Between a robot's neck and the plate that carries its head, a removable joint is needed that always returns to the same heading. The neck's top is a 24.96 mm journal, 9.5 mm high, above a 28 mm shoulder, which is the datum. It has two 2.6 mm holes 5 mm up, at 135 and 225 degrees from straight ahead, for the dog points of M4 set screws; keys reach them from behind. The plate lies 10 mm above the shoulder and has four 3.4 mm holes on a 35 mm circle, at 0, 90, 180 and 270 degrees. There is room for 50 mm diameter. A visitor may twist the head with 5.4 N m. Yearly need: 20.

The head must come off with two screws and go back facing forward, so position comes from the dog points and not from friction. A plain ring does this: turned from 6061-T6, then cross-drilled and tapped in a jig.

It is 10 mm high, 0.5 mm more than the journal, so the plate rests on the ring and never on the neck's end. The bore is 25 mm, 0.04 mm more than the journal, so the ring slides on and off by hand. At 44 mm outside, the wall is 9.5 mm, which leaves 3 mm of metal outside the four M3 threads and gives the M4 set screws a long thread.

The set screws enter at mid-height, 45 degrees away from the nearest M3 holes, so the threads do not meet. A twist of 5.4 N m puts 5,400/(2 x 12.5) = 216 N on each 2.5 mm point, or 44 MPa in shear.

The model, in build123d:

```python
"""Neck flange."""

import math
from build123d import *

MIN = (Align.CENTER, Align.CENTER, Align.MIN)


def sin(degrees):
    return math.sin(math.radians(degrees))


def cos(degrees):
    return math.cos(math.radians(degrees))


def circle(diameter, start=45):
    """Four places on a bolt circle."""
    return [(diameter / 2 * cos(start + 90 * k), diameter / 2 * sin(start + 90 * k)) for k in range(4)]


BREAK = 0.4  # lead-in on turned edges
NECK_STEP = 25
NECK_FLANGE = (44, 10)
NECK_FLANGE_PCD = 35


def seat(point, way, x=None):
    """The place of a part whose +Z points along way."""
    return Location(Plane(point, x_dir=x, z_dir=way))


def turned(profile):
    with BuildPart(mode=Mode.PRIVATE) as part:
        with BuildSketch(Plane.XZ):
            Polygon(*profile, align=None)
        revolve(axis=Axis.Z)
    return part.part


def eased(profile, size=BREAK):
    """A turned profile (anticlockwise, radius and height) with its square outer corners broken."""
    out = []
    for before, corner, after in zip(profile[-1:] + profile[:-1], profile, profile[1:] + profile[:1]):
        a, b = Vector(corner) - Vector(before), Vector(after) - Vector(corner)
        if corner[0] > 0 and a.normalized().cross(b.normalized()).Z > 0.99 and min(a.length, b.length) > 2 * size:
            out += [tuple(Vector(corner) + step * size)[:2] for step in (-a.normalized(), b.normalized())]
        else:
            out.append(corner)
    return out


def steps(outside, inside=()):
    """The profile of a turned piece from rows of (diameter, from, to)."""
    outer = [(d / 2, z) for d, low, high in outside for z in (low, high)]
    inner = [(d / 2, z) for d, low, high in inside for z in (low, high)] or [(0, outer[0][1]), (0, outer[-1][1])]
    return eased(outer + inner[::-1])


def ring(outer, inner, length):
    return steps([(outer, 0, length)], [(inner, 0, length)])


NECK_FLANGE_PROFILE = ring(NECK_FLANGE[0], NECK_STEP, NECK_FLANGE[1])
SET_SCREW_WAYS = [(cos(a), sin(a), 0) for a in (135, 225)]

with BuildPart() as flange:
    add(turned(NECK_FLANGE_PROFILE))
    with Locations(*circle(NECK_FLANGE_PCD, 0)):
        Hole(3 / 2)
    with Locations(*(seat((0, 0, NECK_FLANGE[1] / 2), way) for way in SET_SCREW_WAYS)):
        Cylinder(4 / 2, NECK_FLANGE[0], align=MIN, mode=Mode.SUBTRACT)

result = flange.part
```
